We need a threaded port for a vacuum reservoir, three per lifter, so 900 a year. The reservoir is mild steel with 4 mm walls, runs down to -700 mbar and is hot-dip galvanised once complete. Each port sits in a 20 mm hole. Take the wall's outer face as datum. A G1/4 fitting with a 9 mm threaded stub screws in from outside and seats on the port's face; the hexagons are 17 to 22 mm across flats. The stub must not stick out inside. One port is the drain at the bottom, so nothing may stand above the wall's inner face, or water stays behind. That port also passes a 34 mm wide opening in a sheet floor 3.5 mm below the wall. The joint to the wall has to be gas tight for life.

A 4 mm wall is too thin for a G1/4 thread, so the port brings its own length. I turn it from S235 bar, which welds to the reservoir without trouble and can go through the zinc bath with it.

The spigot is 19.8 mm, 0.2 mm under the hole, and 4 mm deep, so it ends flush with the wall's inner face and the drain port leaves no sill. A 0.5 mm chamfer leads it in. Outside, a 24 mm collar stands 6 mm high. It sets the depth, covers the hole's edge and gives a corner for a gas-tight fillet weld all round. It also passes the 34 mm floor opening with 5 mm to spare each side.

The G1/4 thread runs right through, 10 mm in all. The 9 mm stub therefore ends 1 mm short of the inside. At the spigot 3.3 mm of steel remains round the thread. The bath leaves zinc in the thread, and a fitting won't screw in over it. So each port is tapped again, G1/4, after galvanising, and its face is cleaned of zinc drips.

The part in CadQuery (millimetres):

```python
"""Small socket."""

import cadquery as cq

G14 = 13.157
TANK_WALL = 4
SOCKET_COLLAR = 6
SMALL_SOCKET = dict(thread=G14, spigot=20, collar=24, height=SOCKET_COLLAR, depth=TANK_WALL)  # flush inside, so that the reservoir drains dry

SPIGOT_PLAY, EDGE = 0.2, 0.5


def weld_socket(thread, spigot, collar, height, depth):
    r = (spigot - SPIGOT_PLAY) / 2
    return (
        cq.Workplane("XZ")
        .polyline([(thread / 2, -depth), (r - EDGE, -depth), (r, EDGE - depth), (r, 0), (collar / 2, 0), (collar / 2, height), (thread / 2, height)])
        .close()
        .revolve(360, (0, 0), (0, 1))
    )


result = weld_socket(**SMALL_SOCKET)
```
